Both pedal arms of a stepper swing on one fixed axle, held in the middle by a post: a steel tube 50 mm wide with 2 mm walls. The axle is pressed through 18.95 mm holes in two of these walls, which carry it, and is welded to them only inside the tube, on top. Distances here are from the post's centre. Each arm runs on two bronze bushes of 16 mm bore. Their outermost flange faces lie at 52 mm and 109 mm, and the flanges' mouths are relieved for a corner radius of up to 0.8 mm. The arms must turn freely without wandering sideways, and must come off for service. An M8 × 16 screw with a 20 mm washer, 1.6 mm thick, and a 0.5 mm spring washer is available for each end. Worst load on one side: 2.4 kN rearward at 72 mm, together with 0.4 kN downward at 95 mm. 50,000 a year.

Bending peaks at the post's wall: 2.4 kN × 47 mm and 0.4 kN × 70 mm combine to about 117 N·m. A 19 mm bar sees 173 MPa there, half the yield of S355, which also welds well. But the load returns at every step, and a weld round the bar at the wall could crack under it. The top of the bar is bent only by the downward load: 28 N·m, or 42 MPa. So the welds stay there, inside the post.

Outside the post the bar is turned down to 15.92 mm journals, which run in the 16 mm bushes with 0.08 mm of play. The shoulders stand at 51.7 mm and the ends at 109.3 mm. Each arm so has 0.3 mm free at either side, and the end washer clamps on the axle instead of pinching the bush. The shoulder carries about 130 MPa nominal, so its corner gets the full 0.8 mm radius that the bushes allow.

Each end is faced, turned, drilled and tapped M8, 17 mm deep; the screw uses about 14 mm. A 0.5 mm chamfer leads the bushes on.

CAD program (CadQuery, mm):

```python
"""Axle."""

from math import radians, tan
import cadquery as cq

TUBE_W = 50
AXLE_D = 19
PLATE_T = 5
ARM_X = 82
ARM_IN, ARM_OUT = ARM_X - TUBE_W / 2, ARM_X + TUBE_W / 2
BUSH_BORE = 16
BUSH_FLANGE = 1.5
SLEEVE_IN = ARM_IN - PLATE_T + BUSH_FLANGE
SLEEVE_OUT = ARM_OUT + 0.5  # the bushes sit in a sleeve welded into the arm, which ends 0.5 mm outside the arm's wall
JOURNAL_D, JOURNAL_R, END_PLAY, AXLE_TAP, AXLE_DRILL = BUSH_BORE - 0.08, 0.8, 0.3, 17, 22
SHOULDER_X = SLEEVE_IN - BUSH_FLANGE - END_PLAY
AXLE_END = SLEEVE_OUT + BUSH_FLANGE + END_PLAY

r, journal = AXLE_D / 2, JOURNAL_D / 2
result = (
    cq.Workplane("XZ")
    .lineTo(r, 0)
    .lineTo(r, SHOULDER_X)
    .lineTo(journal + JOURNAL_R, SHOULDER_X)
    .tangentArcPoint((journal, SHOULDER_X + JOURNAL_R), relative=False)
    .lineTo(journal, AXLE_END - 0.5)
    .lineTo(journal - 0.5, AXLE_END)
    .lineTo(4, AXLE_END)
    .lineTo(4, AXLE_END - AXLE_TAP)
    .lineTo(3.4, AXLE_END - AXLE_TAP)
    .lineTo(3.4, AXLE_END - AXLE_DRILL)
    .lineTo(0, AXLE_END - AXLE_DRILL - 3.4 * tan(radians(20)))  # tapped M8
    .close()
    .revolve(360, (0, 0, 0), (0, 1, 0))
    .mirror("XY", union=True)
)
```
